Two crossed levers of hand pliers turn on one pin, and I need that pin. It passes through four steel cheeks. Measured from the outer front face, they lie at 0 to 1.5 mm, 1.6 to 3.1 mm, 16.1 to 17.6 mm and 17.7 to 19.2 mm. The first three have 5.0 mm holes, the last a 4.0 mm hole. The first and last cheeks belong to one lever, the middle two to the other.

The middle pair must keep its 0.1 mm of side play after assembly and turn freely through 40°. A spring coil with a bore of 7.5 mm sits between them.

The worst squeeze puts 1,390 N across the pin, shared equally by the two sides. The joint is never taken apart. Cloth slides past both ends, and hands may be damp. We build 100,000 pliers a year, with one pin each.

The danger is that closing the pin also clamps the joint. A shoulder prevents it. The shank is 4.9 mm in diameter and 17.7 mm long under the head, then steps down to 3.9 mm. The shoulder rests on the inside of the last cheek, and the tail is spun over outside it. Only that cheek is clamped, so the middle pair keeps its play.

Each side carries 695 N. On the 3.9 mm section that is 695 / 11.9 = 58 MPa, so a soft steel will do, and a soft steel is what spinning needs. I choose C10C, cold headed from wire and nickel plated.

Both ends are smooth domes that cloth slides over: a 9 mm head, 2.8 mm high, in front and a spun head of 7 mm, 1.8 mm high, behind. A 0.15 mm lead on the shoulder helps the shank through the holes.

CAD program (FreeCAD, mm):

```python
"""Rivet."""

import math

import FreeCAD as App
import Part
from FreeCAD import Vector

SHEET, HALF = 1.5, 8  # thickness of a cheek, and half the width over the middle pair
SIDE_PLAY = 0.1  # between the cheeks, each side
OUTER_HALF = HALF + SIDE_PLAY + SHEET
HEAD_D, HEAD_H, HEAD_LAND = 9, 2.8, 0.4
PIVOT_D, TAIL_HOLE_D, PIVOT_PLAY = 5, 4, 0.1  # reamed holes
RIVET_D, TAIL_D = PIVOT_D - PIVOT_PLAY, TAIL_HOLE_D - PIVOT_PLAY  # the shoulder between them keeps the joint free
TAIL_HEAD_D, TAIL_HEAD_H, SHOULDER_LEAD = 7, 1.8, 0.15


def rivet_shank():
    """(radius, z) from under the head, over the shoulder, to the root of the tail."""
    r, shoulder = RIVET_D / 2, SHEET - 2 * OUTER_HALF
    return [(r, 0), (r, shoulder + 2 * SHOULDER_LEAD), (r - SHOULDER_LEAD, shoulder), (TAIL_D / 2, shoulder)]


def dome_radius(d, h):
    """Radius of the sphere whose cap is d across and h high."""
    return ((d / 2) ** 2 + h**2) / (2 * h)


def dome_middle(d, h):
    """(radius, depth below the crown) halfway along the arc of a dome."""
    r = dome_radius(d, h)
    angle = math.asin(d / 2 / r) / 2
    return r * math.sin(angle), r * (1 - math.cos(angle))


back = -2 * OUTER_HALF

points = [(HEAD_D / 2, HEAD_LAND), (HEAD_D / 2, 0)]
points += rivet_shank()
points += [(TAIL_D / 2, back), (TAIL_HEAD_D / 2, back)]
outline = [Vector(r, 0, z) for r, z in points]

crown = Vector(0, 0, HEAD_H)
tail_end = Vector(0, 0, back - TAIL_HEAD_H)

r, depth = dome_middle(HEAD_D, HEAD_H - HEAD_LAND)
head_arc = Part.Arc(crown, Vector(r, 0, crown.z - depth), outline[0]).toShape()

r, depth = dome_middle(TAIL_HEAD_D, TAIL_HEAD_H)
tail_arc = Part.Arc(outline[-1], Vector(r, 0, tail_end.z + depth), tail_end).toShape()

axis = Part.LineSegment(tail_end, crown).toShape()
profile = Part.Wire([head_arc] + Part.makePolygon(outline).Edges + [tail_arc, axis])

result = Part.Face(profile).revolve(Vector(0, 0, 0), Vector(0, 0, 1), 360)
Part.show(result)
```
